- Two of these, one on each side, form the upper arm of a feeding robot between shoulder and elbow. One piece should serve both sides.
- The axes are 220 mm apart. Distances "out" are from the arm's middle plane.
- At each axis a shaft ends 35 mm out in a 5.96 mm square, 5.3 mm long, whose corners are turned to 7.5 mm diameter. The link must turn with it without play.
- Bearing caps end 29 mm out.
- Each joint has a fixed 3 mm stop pin, 11.25 mm from its axis, reaching 33 mm out. The link must meet it at both ends of 114° of travel at the shoulder and 124° at the elbow, centred on the line to the other axis.
- Room: radius 20 mm around the shoulder axis, and 14.5 mm around the elbow axis up to 30 mm out.
- Loads: 4.7 N·m at the shoulder; 530 N on its stop pin.
- 40 a year.

Both sockets and both stop grooves must agree in angle, so the link is milled from 6061-T6 flat bar and these are cut in one set-up.

The bar between the axes is 18 × 4 mm with a 6 mm slot along its middle, where the metal does little in bending. The section modulus there is 4 × (18³ − 6³) / (6 × 18) = 208 mm³, so 4.7 N·m on one link gives 23 MPa.

The ends thicken to 9 mm for square sockets 5 mm deep. A countersunk M3 screw pulls each socket's floor against the shaft's end.

The sockets' corners have a 0.75 mm radius, which clears the square's edges by 0.02 mm; a 1 mm radius would foul them by as much. The 0.04 mm between the flats would by itself let the link rock 0.5° each way, or 1.9 mm at the other axis; friction at the floor, about 1600 N × 0.15 × 2.4 mm = 0.6 N·m, cannot hold 4.7 N·m. So at assembly the squares are bonded in with high-strength retaining compound, a thin coat in the socket, so that none reaches the joint's bearing. It grips four flats of 4.5 × 4.7 mm, 3 mm from the axis. Each link's half of the 4.7 N·m shears it at 2350 / (4 × 4.5 × 4.7 × 3) = 9 MPa; such compounds hold about 25 MPa on steel, and less on aluminium. On a stop, one pin may take the 530 N alone; its link's bond then carries up to 530 × 11.25 mm = 6.0 N·m, or 23 MPa, and may fail. Should a bond fail, the flats still drive the link, but with that rock. So after a hard run onto a stop the links are tried for rock, and a loose one is bonded anew. A bonded link comes off again only with heat.

Curved grooves, 3.2 mm wide and 3.5 mm deep, take the stop pins. The shoulder pin bears on 3 × 3 mm: 530 / 9 = 59 MPa. The shoulder hub has a 15 mm radius, but 14 mm where it is thickened, which leaves a 1.15 mm wall outside the groove. The elbow hub has 12 mm, inside its 14.5 mm of room, so its groove is open at the rim.

The link is symmetrical about its long axis and fits either side.

CAD program (build123d, mm):

```python
"""Arm link. The origin is on the shoulder axis in the outer face, 39 mm out; X points to the elbow axis, Z to the arm's middle plane."""

import math
from build123d import *

Z = Vector(0, 0, 1)


def facing(at, way):
    """The place of a hole or screw: its mouth, and the way that the mouth looks."""
    return Plane(origin=at, z_dir=way).location


UPPER_ARM = 220
BASE_RANGE = (-90, 90)
LIFT_RANGE = (10, 120)
ELBOW_RANGE = (40, 160)
OVERTRAVEL, STOP_PLAY = 2, 0.1  # degrees from the end of a range to the stop; beside a stop pin in its groove
BASE_STOPS, LIFT_STOPS, ELBOW_STOPS = [(low - OVERTRAVEL, high + OVERTRAVEL) for low, high in (BASE_RANGE, LIFT_RANGE, ELBOW_RANGE)]
EDGE = 0.3
CLEAR = {1.6: 1.8, 2: 2.4, 2.2: 2.5, 3: 3.4, 4: 4.5}
SUNK_HEAD = 2.24  # ISO 10642 head, in diameters
CAP_CIRCLE = 22.5
JOINT_PIN = (3, 10)
SQUARE, SQUARE_X = 6, (29.7, 35)
LINK_OUT, LINK_T, LINK_W, LINK_HUBS, LINK_BLEND = 39, 4, 18, (15, 12), 25
SQUARE_DEPTH, SQUARE_CORNER = 5, 0.75  # the corners clear the edges of the shaft's square, which is bonded in; the screw draws the socket's floor against the end of the shaft
LINK_BOSSES, LINK_BOSS_T, LINK_SLOT, LINK_SLOT_X = (14, 12), LINK_OUT - SQUARE_X[1] + SQUARE_DEPTH, 6, (37, 188)
LINK_GROOVE = 3.5  # depth, for the stop pins; at the elbow's small hub, which has half the load, the groove is open to the rim


def lathe_sketch(corners):
    with BuildSketch(Plane.XZ) as sketch:
        Polygon(*corners, align=None)
    return sketch.sketch


def between(a, b):
    """A rectangle from a[0] to a[1] and from b[0] to b[1]."""
    return Pos(sum(a) / 2, sum(b) / 2) * Face.make_rect(abs(a[1] - a[0]), abs(b[1] - b[0]))


def countersunk(d, depth, above=0.0):
    """A clearance hole for a countersunk screw; above: how far the head's room runs out of a curved face."""
    head, clear = SUNK_HEAD * d / 2, CLEAR[d] / 2
    with BuildPart() as cutter:
        revolve(lathe_sketch([(0, above), (0, -depth), (clear, -depth), (clear, clear - head), (head, 0), *[(head, above)] * bool(above)]), Axis.Z)
    return cutter.part


def stop_line(r, stops, middle):
    """The centre line of the groove in which a pin runs from stop to stop, about the angle middle."""
    arc = stops[1] - stops[0] - 2 * math.degrees(STOP_PLAY / r)
    return Rot(0, 0, middle - arc / 2) * Edge.make_circle(r, start_angle=0, end_angle=arc)


def stop_groove(line, pin):
    with BuildSketch(Plane.XY.offset((line @ 0).Z)) as sketch:
        SlotArc(Pos(0, 0, -(line @ 0).Z) * line, pin[0] + 2 * STOP_PLAY)
    return sketch.sketch


LINK_ENDS = [(0, 0), (UPPER_ARM, 0)]
LINK_SCREWS = [facing((x, y, 0), -Z) for x, y in LINK_ENDS]
LINK_STOP_LINES = [Pos(*end, LINK_BOSS_T) * stop_line(CAP_CIRCLE / 2, stops, middle) for end, stops, middle in zip(LINK_ENDS, (LIFT_STOPS, ELBOW_STOPS), (0, 180))]


def link_outline():
    with BuildSketch() as sketch:
        add(between((0, UPPER_ARM), (-LINK_W / 2, LINK_W / 2)))
        for end, r in zip(LINK_ENDS, LINK_HUBS):
            with Locations(end):
                Circle(r)
        fillet([v for v in sketch.vertices() if abs(abs(v.Y) - LINK_W / 2) < 0.01], LINK_BLEND)
        with Locations((sum(LINK_SLOT_X) / 2, 0)):
            SlotOverall(LINK_SLOT_X[1] - LINK_SLOT_X[0], LINK_SLOT, mode=Mode.SUBTRACT)
    return sketch.sketch


def link_squares():
    with BuildSketch(Plane.XY.offset(LINK_BOSS_T)) as sketch:
        with Locations(*LINK_ENDS):
            RectangleRounded(SQUARE, SQUARE, SQUARE_CORNER)
    return sketch.sketch


with BuildPart() as link:
    extrude(link_outline(), LINK_T, dir=Z)
    with BuildSketch():
        for end, r in zip(LINK_ENDS, LINK_BOSSES):
            with Locations(end):
                Circle(r)
    extrude(amount=LINK_BOSS_T)
    extrude(link_squares(), SQUARE_DEPTH, dir=-Z, mode=Mode.SUBTRACT)
    chamfer([edge for boss in link.faces().group_by(Axis.Z)[-1] for edge in boss.inner_wires()[0].edges()], EDGE)
    for line in LINK_STOP_LINES:
        extrude(stop_groove(line, JOINT_PIN), LINK_GROOVE, dir=-Z, mode=Mode.SUBTRACT)
    with Locations(*LINK_SCREWS):
        add(countersunk(3, LINK_BOSS_T), mode=Mode.SUBTRACT)

result = link.part
```
